An axle is needed for the paired wheels that a robot's rubber track runs on, 350 a year. From the middle of its carrier, two sealed ball bearings of 20 mm bore lie between 3 and 15 mm on either side, followed by a plastic wheel disc whose hub reaches from 15 to 47 mm and whose tread is centred at 39.5 mm. The discs turn with the axle and must come off for replacement; a stair edge can put 3.5 kN on the pair, and the wheels run in water and mud.

The discs can share the bearings' nominal 20 mm bore, so the axle can be a plain bar with no shoulder. It is sawn from bright 303 stainless steel, which resists the wet and taps easily, and ground to 20.01 mm for a light press in the bearings.

Half the load, 1.75 kN, acts 30.5 mm outside a bearing's middle. That is 53 N m on a section modulus of 785 mm³, or 68 MPa, so a solid 20 mm bar is ample even if one disc takes most of the blow.

The length is 94 mm, flush with both hubs. Each end has an M8 thread in a hole 20 mm deep, for a screw and large washer that hold the disc on. With its screw out, a disc can be drawn off from outside. A 1 mm chamfer leads the bearings and discs on.

The part in build123d (millimetres):

```python
"""Wheel axle."""

from build123d import *

Z = Vector(0, 0, 1)
PRESS = 0.02  # a pressed shaft over its hole
WHEEL_BEARING = (20, 42, 12)
AXLE_END = 47


def section(*points):
    """Half section of a turned piece from (diameter, z); a third number chamfers that corner."""
    with BuildSketch(Plane.XZ) as sketch:
        Polygon(*[(p[0] / 2, p[1]) for p in points], align=None)
        for d, z, size in (p for p in points if len(p) == 3):
            chamfer(sketch.vertices().sort_by_distance((d / 2, z, 0))[0], size)
    return sketch.sketch


def bosses(points, d, length, way=Z, mode=Mode.ADD):
    with Locations(*[Plane(p, z_dir=way).location for p in points]):
        Cylinder(d / 2, length, align=(Align.CENTER, Align.CENTER, Align.MIN), mode=mode)


def holes(points, d, depth=None, way=-Z):
    """Holes from their mouths along way; without a depth, right through."""
    if depth is None:
        points, depth = [Vector(p) - way * 1000 for p in points], 2000
    bosses(points, d, depth, way, Mode.SUBTRACT)


def both_ends(half):
    """A section that is alike on both sides of z = 0."""
    return [(p[0], -p[1], *p[2:]) for p in half[::-1]] + half


with BuildPart() as axle:
    revolve(section(*both_ends([(WHEEL_BEARING[0] + PRESS / 2, AXLE_END, 1), (0, AXLE_END)])))
    for side in (-1, 1):
        holes([(0, 0, side * AXLE_END)], 8, 20, -side * Z)

result = axle.part
```
